On a teaching brace for the elbow, this beam lies along the outside of the upper arm and joins two arm cuffs to the bracket that carries the motor; 300 are needed a year, for indoor use. Measured from its lower end, each 30 mm wide cuff holds it between tabs 22.9 mm apart, with middles at 15 and 109 mm and M4 cross bolts 10 mm either side of them, 6 mm out from the cuffs' seats; the bracket's central tongue, 12.7 mm wide, 11.6 deep and 30 long, is let in at that end from the outer face, and the lower cuff's bolts hold it, and its block lies flat on the outer face, 12 mm out from the seats. A front-to-back push puts up to 225 N on the top cuff and 323 N on the lower one, both through the arm's axis, 55.5 mm in from the seats.

The neighbours settle the width at 22.7 mm, and the thickness at 12 mm under the bracket's block, which covers the lowest 14.5 mm; they call for about 124 mm of length, and it is made 125. Past the block the bracket is no wider than its tongue, so from 16 mm on the outer face slopes up to a thickness of 17 mm, which runs to the top end. The bolts stay 6 mm out, and cuffs and bracket need no change. The lower end is a fork, 12.9 mm wide and 30.6 long, so the two lower bolts pass through tabs, prongs and tongue together. The fork's mouth has a 0.5 mm lead-in.

It is printed solid in PETG, lying on its inner face, so the layers run along it, the strong way in bending. The weak section is at the fork's inner bolt. In a beam 12 mm thick throughout, 225 N × 84 mm = 18.9 N m on two 4.9 mm prongs with 4.5 mm holes, 526 mm³ in all, gives 36 MPa if they carry everything. The push also twists the beam, whose middle then lies 61.5 mm out from the arm's axis: 225 N × 61.5 mm = 13.8 N m, which loads the prongs, 17.8 mm apart, with 777 N in and out, or 21 MPa of shear beside the hole. Together that is √(36² + 3 × 21²) = 51 MPa, far over the 35 MPa we allow. So the beam is 17 mm thick there, and solid, as infill would take from the section. The 18.9 N m on 877 mm³ then give 22 MPa, and the twist of 225 N × 64 mm = 14.4 N m, or 809 N on each prong, gives 13 MPa of shear: √(22² + 3 × 13²) = 31 MPa in all. At the foot of the slope the beam is 12 mm thick but has no hole, and even the whole load gives 34 MPa: 25 MPa from 225 N × 93 mm on 841 mm³, with 13 MPa of shear. The outer bolt's section gets about half the load, or 29 MPa. These margins are small, and a sample still needs a proof load. The long edges toward the arm have 0.4 mm chamfers.

The part in CadQuery (millimetres):

```python
"""Upper beam, printed solid."""

import cadquery as cq

PLAY = 0.2  # push fit, across the joint
LEAD_IN = 0.5
EDGE = 0.4  # chamfer on the long edges that face the arm
CLEAR = {4: 4.5, 5: 5.5}  # clearance holes for M4 and M5
CELL_W = 12.7
FORK_WALL = 5
LINK_W = CELL_W + 2 * FORK_WALL
BEAM_L, BEAM_T = 125, 12  # thickness under the bracket's block
RISE, RISE_AT = 5, 16  # added thickness, and where its slope begins, clear of the block's end at 14.5
TONGUE_W, TONGUE_GAP = CELL_W, 0.6  # the adapter's tongue, and the gap at its end
CUFF_W = 30
BOLT_PITCH = 20
TAB_T = 4.5
TABS_W = LINK_W + PLAY + 2 * TAB_T
CUFF_PITCH = 94
CUFFS_ALONG = (-CUFF_W / 2 - CUFF_PITCH, -CUFF_W / 2)  # their middles, from the beam's forked end


def fork_slot(width, length, height):
    """The gap of a fork whose mouth lies at x = 0 and opens toward +x, with a lead-in."""
    half = width / 2
    side = [(0, half + LEAD_IN), (-LEAD_IN, half), (-length, half)]
    return cq.Workplane("XY").polyline(side + [(x, -y) for x, y in side[::-1]]).close().extrude(height)


def cross_holes(places, d):
    """Holes across a link, at (x, z)."""
    return cq.Workplane("XZ").pushPoints(places).circle(d / 2).extrude((TABS_W + 1) / 2, both=True)


def bolt_pair(x, z):
    return [(x - BOLT_PITCH / 2, z), (x + BOLT_PITCH / 2, z)]


beam = (
    cq.Workplane("XY", origin=(-BEAM_L, 0, 0))
    .box(BEAM_L, LINK_W, BEAM_T, centered=(False, True, False))
    .faces("<Z")
    .edges()
    .chamfer(EDGE)
)

# the thicker part, which strengthens the fork at its inner bolt
thicker = (
    cq.Workplane("XZ")
    .polyline([(-RISE_AT, BEAM_T), (-RISE_AT - RISE, BEAM_T + RISE), (-BEAM_L, BEAM_T + RISE), (-BEAM_L, BEAM_T)])
    .close()
    .extrude(LINK_W / 2, both=True)
)

beam = beam.union(thicker).cut(fork_slot(TONGUE_W + PLAY, CUFF_W + TONGUE_GAP, BEAM_T + RISE))
for x in CUFFS_ALONG:
    beam = beam.cut(cross_holes(bolt_pair(x, BEAM_T / 2), CLEAR[4]))

result = beam
```
